A drone's power terminals, at up to 58.8 V, sit in an open-topped box that a flat lid closes. Spray mist and wash water must stay out.

Datum: the middle of the box, at the level of its rim.
- The rim is about 38 x 86 mm outside and 1.8 mm wide. A thin wall between the two poles rises to the same level, and so does a rubber lead seal at each end.
- The lid, 38.4 x 86.4 mm, is held by two screws on bosses 7 mm across, 17 mm each side of the middle on the long axis. They stop its underside at 1.3 mm.
- The highest screw heads inside reach 1.7 mm below the rim, and the sleeved barrels of two cable lugs 1.1 mm.
- The lid comes off for service, and the seal should stay with it.
- 8,400 a year.

With only two screws to pull the lid down, the seal must be soft. I choose closed-cell foam, 2 mm thick. In the 1.3 mm gap it is squeezed by a third, which takes up warp in rim and lid without bowing the lid.

I leave it as a full sheet and don't cut out the middle. It then seals on the wall between the poles and on both lead seals as well as on the rim, and there is no narrow frame to stretch or misplace. Where it hangs free it reaches 0.7 mm below the rim, so it clears the lug barrels by 0.4 mm and the screw heads by about 1 mm.

The sheet is 38.2 x 86.2 mm, just inside the lid's edge, with corners of 2.5 mm. Two holes of 7.2 mm let the bosses touch the lid directly, so they set the squeeze and not the screws' torque. But these holes leave a gap of 0.1 mm round each boss, inside the seal: water that creeps under a screw's head and through the lid could run down there to the terminals, and the sheet can't stop it. So I ask the lid's designer for a bonded M3 sealing washer under each head, 7 mm across and 1 mm thick, whose rubber lip seals on both faces. It needs a recess in the lid's top, 7.4 mm across and 1 mm deep, because the tail cover leaves only about 1 mm over the heads. The 2.4 mm lid keeps 1.4 mm under the washer, and the M3 x 6 screws still reach 3.6 mm into their inserts. A self-adhesive back keeps the sheet on the lid. A steel-rule die cuts it in one stroke.

The model, in CadQuery:

```python
"""Bus gasket. As cut; the lid seats on two bosses, and squeezes it by a third.

The origin is the drone's: the middle of the box, at the level of its rim, lies at x = 239.5, y = 0, z = 430.5. The long axis runs along y, and z points up."""

import cadquery as cq

CUP_X = (222.5, 256.5)
CUP_Y = 41
CUP_TOP = 430.5
CUP_WALL = 1.8
BUS_BOSS = 7
BUS_LID_SCREWS = 17
BUS_FOAM = (2, 1.3)

CUP_MIDDLE = sum(CUP_X) / 2
BUS_LID_Z = CUP_TOP + BUS_FOAM[1]
LID_FIXINGS = [(0, -BUS_LID_SCREWS), (0, BUS_LID_SCREWS)]

margin = CUP_WALL + 0.7 - 0.4

gasket = (
    cq.Workplane("XY", origin=(CUP_MIDDLE, 0, BUS_LID_Z - BUS_FOAM[0]))
    .rect(CUP_X[1] - CUP_X[0] + 2 * margin, 2 * (CUP_Y + margin))
    .extrude(BUS_FOAM[0])
    .edges("|Z")
    .fillet(2.5)
    .faces(">Z")
    .workplane(origin=(CUP_MIDDLE, 0, BUS_LID_Z))
    .pushPoints(LID_FIXINGS)
    .hole(BUS_BOSS + 0.2)  # the lid's screws need sealing washers, to keep water out of these holes
)

result = gasket
```
